We need 2,500 servo motor housings a year. Datum: front face and motor axis, y up.

- Front flange: 165.98 mm spigot, 13.5 mm deep; eight M6 screws on 195 mm, 15 degrees either side of each diagonal.
- Steel stator: 168.25 mm diameter, from 32.2 to 235.2 mm. It must not slip at 147 N m and 110 °C.
- Bearing shield: 168.38 mm spigot; 11 mm ears seat at 264.2 mm, M5 screws on 189 mm at 60, 150, 240 and 330 degrees.
- Rear cover at 291.7 mm: M6 on 195 mm at 30, 120, 210 and 300 degrees.
- Connectors on top, centred 266.2 mm back: at x = 19.5, M4 on a 32 mm square, 22 mm lead tube; at x = -31, M3 on 22.6 mm, 15 mm tube.
- M8 lifting eyes at x = 77.5 and -77.5, 43.2 and 217.2 mm back.
- Machine bolts on 215 mm, on the diagonals, need 15 mm wrench radius.

Spigots and stator share one axis within 0.035 mm. No fan.

The outside can keep one section from end to end, so I extrude it in 6063-T6 and saw it to 291.7 mm. A casting's draft would spoil the long bore.

Each corner becomes a channel with walls 60 mm from the axis. The machine bolts stand at 76 mm, which leaves 16 mm for a wrench. Ribs beside the channels take the M6 and M5 threads, and the flat top seats both connectors. Round the stator at least 6.5 mm of wall remains, except at the blind eye threads.

The stator seat is bored to 168 mm, a shrink of 0.25 mm. Aluminium outgrows steel by 0.17 mm at 110 °C, and the remaining 0.08 mm holds about 2,000 N m. The 166 mm front seat, the stator seat and the 168.4 mm shield seat are bored in one chucking, which keeps them on one axis. The step from 166 to 168 mm stops the stator. Pockets 12 mm wide let the shield's ears down to their seats.

The part in CadQuery (millimetres):

```python
"""Housing. z runs back from its front face, y is up, and +x is to the left as seen from the front.

Names that end in _AT count from the flange's mounting face, FLANGE_T ahead of the housing's front face.
"""

import math
import cadquery as cq

LEAD_IN = 0.5
FLANGE_T = 17.8
SPIGOT_D = 166
HOUSING_END_AT = 309.5
HOUSING_L = HOUSING_END_AT - FLANGE_T
HALF = 91.5  # from the axis to a flat side
CHANNEL = 60  # from the axis to the walls of a corner channel
CHANNEL_FLOOR = 68
RIB_R, RIB_EDGE = 6, 42.5
SIDE_FLAT = 15
GROOVE = (83.5, 36)
END_CIRCLE = 195  # end screws, one in each rib
FLANGE_SCREWS = [30, 60, 120, 150, 210, 240, 300, 330]
COVER_SCREWS = [30, 120, 210, 300]
SHIELD_SCREWS = [60, 150, 240, 330]
SHIELD_CIRCLE, SHIELD_POCKET = 189, 12
EYE_X = 77.5
EYE_AT = 61
FAR_EYE_AT = 235  # diagonally across the centre of mass, so that the motor hangs level, 20 kg on each eye
EYES = [(EYE_X, EYE_AT), (-EYE_X, FAR_EYE_AT)]
PITCH = {3: 0.5, 4: 0.7, 5: 0.8, 6: 1, 8: 1.25, 12: 1.75}
END_TAP = (6, 18, 21)
SHIELD_TAP = (5, 11, 13.5)
EYE_TAP = (8, 14, 16)
POWER_TAP = (4, 9.2, 10.5)  # the two near the middle run through the wall, and their screws are sealed
FEEDBACK_TAP = (3, 7, 8.2)  # drilled flat, and blind
STACK_AT = 50
STATOR_D = 168
SHIELD_D = 168.4
SHIELD_AT = 282  # the face of its ears, from which its heights count
SHIELD_RIM = -6
SHIELD_SEAT_AT = SHIELD_AT + SHIELD_RIM - 1
CONNECTORS_AT = 284
POWER = dict(x=19.5, holes=32, tap=POWER_TAP, way=22.2)
FEEDBACK = dict(x=-31, holes=22.6, tap=FEEDBACK_TAP, way=15.2)


def polar(r, angle):
    return r * math.cos(math.radians(angle)), r * math.sin(math.radians(angle))


def swung(corner, angle):
    """A corner (x, y, radius), turned about the axis."""
    x, y, radius = corner
    c, s = polar(1, angle)
    return round(x * c - y * s, 6), round(x * s + y * c, 6), radius


def ring_of(circle, angles):
    return [polar(circle / 2, a) for a in angles]


def outline(corners):
    """A sketch from corners (x, y, radius)."""
    points = [c[:2] for c in corners]
    sketch = cq.Sketch().polygon([*points, points[0]])
    for x, y, radius in corners:
        sketch.reset().vertices(cq.selectors.NearestToPointSelector((x, y, 0))).fillet(radius)
    return sketch.reset()


def tap_drill(d):
    return round(d - PITCH[d] + 0.01, 1)


def tapped(plane, points, tap, way=1):
    """The room of blind tapped holes, from a workplane along its normal, or against it if way is -1."""
    d, deep, drilled = tap
    return (
        plane.pushPoints(points).circle(d / 2).extrude(way * deep)
        .pushPoints(points).circle(tap_drill(d) / 2).extrude(way * drilled)
    )


def housing_corners():
    """The extruded section: a flat top, three grooved sides, eight ribs and four corner channels."""
    rib = [(HALF, CHANNEL, RIB_R), (CHANNEL_FLOOR, CHANNEL, 3)]
    groove = [(HALF, SIDE_FLAT, 3), (*GROOVE, 1.5), (HALF, RIB_EDGE, 1)]
    corners = []
    for angle in (0, 90, 180, 270):
        half = rib if angle == 90 else groove + rib
        corners += [swung(c, angle) for c in [(x, -y, r) for x, y, r in half[::-1]] + half]
    return corners


def connector_holes(size):
    """A connector's screws on the housing's top, as (x, z) of the motor."""
    return [(size["x"] + i * size["holes"] / 2, CONNECTORS_AT + j * size["holes"] / 2) for i in (-1, 1) for j in (-1, 1)]


def housing_bore():
    """(r, z) from the flange's end: spigot seat, stator seat with its shoulder, shield seat."""
    stack, seat = STACK_AT - FLANGE_T, SHIELD_SEAT_AT - FLANGE_T
    return [(SPIGOT_D / 2 + 0.7, 0), (SPIGOT_D / 2, 1.5), (SPIGOT_D / 2, stack), (STATOR_D / 2, stack), (STATOR_D / 2, seat - 2),
            (SHIELD_D / 2, seat), (SHIELD_D / 2, HOUSING_L - LEAD_IN), (SHIELD_D / 2 + LEAD_IN, HOUSING_L)]


pocket_floor = SHIELD_AT - FLANGE_T
front = cq.Workplane("XY")
rear = cq.Workplane("XY", origin=(0, 0, HOUSING_L))
ears = cq.Workplane("XY", origin=(0, 0, pocket_floor))
channel = cq.Workplane("XZ", origin=(0, CHANNEL, 0))
top = cq.Workplane("XZ", origin=(0, HALF, 0))

housing = cq.Workplane("XY").placeSketch(outline(housing_corners())).extrude(HOUSING_L)
bore = (
    cq.Workplane("XZ")
    .polyline([(0, 0), *housing_bore(), (0, HOUSING_L)])
    .close()
    .revolve(360, (0, 0, 0), (0, 1, 0))
)
housing = housing.cut(bore)
# pockets for the rear shield's ears
pockets = (
    ears.polarArray(SHIELD_CIRCLE / 2 - 10, SHIELD_SCREWS[0], 360, len(SHIELD_SCREWS))
    .slot2D(20 + SHIELD_POCKET, SHIELD_POCKET)
    .extrude(HOUSING_L)
)
housing = (
    housing.cut(pockets)
    .cut(tapped(front, ring_of(END_CIRCLE, FLANGE_SCREWS), END_TAP))
    .cut(tapped(rear, ring_of(END_CIRCLE, COVER_SCREWS), END_TAP, way=-1))
    .cut(tapped(ears, ring_of(SHIELD_CIRCLE, SHIELD_SCREWS), SHIELD_TAP, way=-1))
    .cut(tapped(channel, [(x, z - FLANGE_T) for x, z in EYES], EYE_TAP))
)
# lead ways and screw holes under the connectors
for size in (POWER, FEEDBACK):
    lead_way = top.pushPoints([(size["x"], CONNECTORS_AT - FLANGE_T)]).circle(size["way"] / 2).extrude(HALF / 3)
    screws = [(x, z - FLANGE_T) for x, z in connector_holes(size)]
    housing = housing.cut(lead_way).cut(tapped(top, screws, size["tap"]))

result = housing
```
